In the nose of a toy drone, a small camera is aimed by finger anywhere from level to straight down, and must stay there in flight. Design the piece that carries it. Datum: the tilt axis, at the middle of the nose.

- Camera: 6 × 6 × 3 mm block centred on the axis, with a 3.2 mm barrel reaching 4.4 mm forward of it. A flat ribbon leaves its back.
- Bearings: two body walls with inner faces 5.0 mm either side of centre, 1.2 mm thick, with 2.7 mm round seats split level with the axis.
- Friction: two rubber rings, 2.5 mm bore and 1 mm cord, which work when squeezed to 0.8 mm.
- Nose opening: 8.8 mm wide; the nose's skin is 5.2 mm ahead of the axis. The opening starts 3.3 mm above the axis and runs on through the nose's floor, whose underside is 5.0 mm below the axis, to 3.1 mm behind the axis.
- Vibration from four rotors; no other load than the finger.
- 200,000 a year.

The rings set the width. Between walls 10.0 mm apart, two rings squeezed to 0.8 mm leave 8.4 mm for the body, which also clears the 8.8 mm opening by 0.2 mm a side. The squeezed rubber gives steady friction without a spring or detent.

Trunnions of 2.5 mm fit the rings' bore and turn with 0.1 mm of room in the seats. They are 2.2 mm long, so they pass the rings and right through the walls.

The camera goes in from behind, into a 6.1 mm square pocket, and is glued there. Its barrel looks out through a 3.3 mm bore. The back stays open for the ribbon. The front ends 5 mm from the axis, just inside the nose's skin, and curves in to 5.2 mm high so that it can swing.

The piece is ABS, injection moulded, and parts through the trunnions so that both sides release straight.

CAD program (build123d, mm):

```python
"""Camera holder."""

import functools
import math
from build123d import *

ARM_DRAFT = 2
RIB_DRAFT = 0.6
PLAY = 0.1  # in all, across the camera's pocket and its barrel's bore
HOLDER_W, HOLDER_FRONT, HOLDER_BACK, HOLDER_NOSE = 8.4, 5, 2.2, 5.2
TRUNNION_D = 2.5
TRUNNION_L = 2.2
CAMERA_W = 6
CAMERA_H = 3
BARREL_D = 3.2


def tan(degrees):
    return math.tan(math.radians(degrees))


def drafted(face, z0, z1, angle):
    """The face at height z0, drawn up or down to z1 and narrowing by the draft angle."""
    solid = Solid.extrude_taper(face, (0, 0, abs(z1 - z0)), angle)
    return (solid if z1 > z0 else solid.mirror(Plane.XY)).moved(Pos(0, 0, z0))


def boss(at, d, root, tip, angle=RIB_DRAFT):
    """A drafted round boss or core pin, d across at its tip."""
    length = abs(tip - root)
    return Solid.make_cone(d / 2 + length * tan(angle), d / 2, length, Plane((*at, root), z_dir=(0, 0, tip - root)))


def rib(at, size, root, tip, turn=0.0, angle=RIB_DRAFT):
    """A drafted rib or slot, of that size in plan at its tip."""
    grow = 2 * abs(tip - root) * tan(angle)
    return drafted(Face.make_rect(size[0] + grow, size[1] + grow), root, tip, angle).moved(Location((*at, 0), (0, 0, turn)))


@functools.cache
def holder_form():
    """The camera holder's outer body: it looks along +z and tilts about x."""
    half = HOLDER_W / 2
    with BuildPart() as form:
        with BuildSketch(Plane.YZ):
            with BuildLine():
                Polyline((half, 0), (half - HOLDER_BACK * tan(ARM_DRAFT), -HOLDER_BACK), (HOLDER_BACK * tan(ARM_DRAFT) - half, -HOLDER_BACK), (-half, 0))
                for way in (-1, 1):
                    TangentArc((way * half, 0), (way * HOLDER_NOSE / 2, HOLDER_FRONT), tangent=(-way * tan(ARM_DRAFT), 1))
                Line((-HOLDER_NOSE / 2, HOLDER_FRONT), (HOLDER_NOSE / 2, HOLDER_FRONT))
            make_face()
        extrude(amount=half, both=True)
        plan = Face.make_rect(HOLDER_W, 2 * HOLDER_W)
        add(drafted(plan, 0, HOLDER_FRONT, 1).fuse(drafted(plan, 0, -HOLDER_BACK, 1)), mode=Mode.INTERSECT)
        Cylinder(TRUNNION_D / 2, HOLDER_W + 2 * TRUNNION_L, rotation=(0, 90, 0))
    return form.part


with BuildPart() as holder:
    add(holder_form())
    add(rib((0, 0), (CAMERA_W + PLAY, CAMERA_W + PLAY), -HOLDER_BACK, CAMERA_H / 2), mode=Mode.SUBTRACT)
    add(boss((0, 0), BARREL_D + PLAY, 0, HOLDER_FRONT), mode=Mode.SUBTRACT)

result = holder.part
```
